Under the switchgear floor of a transformer station, one member behind each lifting eye must carry the eye's moment into the base. Heights count from the floor's underside, lengths from the inner face of the end sill, and depths from the station's middle.

- It runs from the end sill to the flat back of a cross-bearer at 934 mm. That back reaches 120 mm down.
- The eyes are upright plates, 16 mm thick and 100 mm high from the floor's underside down, centred 497 mm to front and rear.
- Worst lift: two of four eyes carry 4.2 t, so 20.6 kN pulls up, 101 mm outside the sill's inner face.
- It supports the 3 mm floor.
- At the rear, M5 screw ends hang up to 12 mm below the floor, at depths of 437.5 and 507.5 mm.
- One part must serve front and rear: 600 a year, in damp air.

A lifting eye tries to turn the end sill, and this member holds it. The moment is 20.6 kN × 101 mm = 2.08 kN·m, in an upright plane. So I set a deep, narrow leg exactly in line with the eye.

A sawn S235 angle does it, with legs of 100 and 50 mm, 6 mm thick and 934 mm long. Alone, the 100 mm leg has a section modulus of 6 × 100² / 6 = 10,000 mm³ and would see 208 MPa, still under the 235 MPa yield. A crane's jerk can use up that 13%, but the leg isn't alone: with the level leg, which the floor keeps from bending sideways, the angle has 14,070 mm³ and sees 148 MPa. So it can take 1.5 times the load.  A proof lift must confirm it.

The level leg lies flat under the floor and is welded to it. It points toward the station's middle and covers depths from 450 to 500 mm, so it passes between the two rows of screw ends. Turned outward, it would hit the row at 507.5 mm.

Turned about, the same piece fits front and rear. It is painted after welding.

The part in CadQuery (millimetres):

```python
"""HV floor angle, as it lies at the front.

The origin is on the heel at mid-length: 467 mm from the end sill's inner face, 500 mm from the station's middle
and level with the floor's underside. +X points to the end sill, +Y to the station's middle.
"""

import cadquery as cq

WIDTH = 3400
BASE_WALL = 6
BEARER = (120, 60, 6)  # channel: web, flange, wall
FLOOR_ANGLE = (50, 100, 6)
POST_X = (-850, 730)


def angle(level, upright, wall):
    """Heel at the origin, one leg toward +u, the other toward -v."""
    return [(0, 0), (0, -upright), (wall, -upright), (wall, -wall), (level, -wall), (level, 0)]


def floor_bay(post_x):
    """From the end channel to the bearer under a partition."""
    return WIDTH / 2 - BASE_WALL - abs(post_x) - BEARER[1] / 2


post_x = POST_X[1]

result = (
    cq.Workplane("YZ")
    .polyline(angle(*FLOOR_ANGLE))
    .close()
    .extrude(floor_bay(post_x) / 2, both=True)
)
```
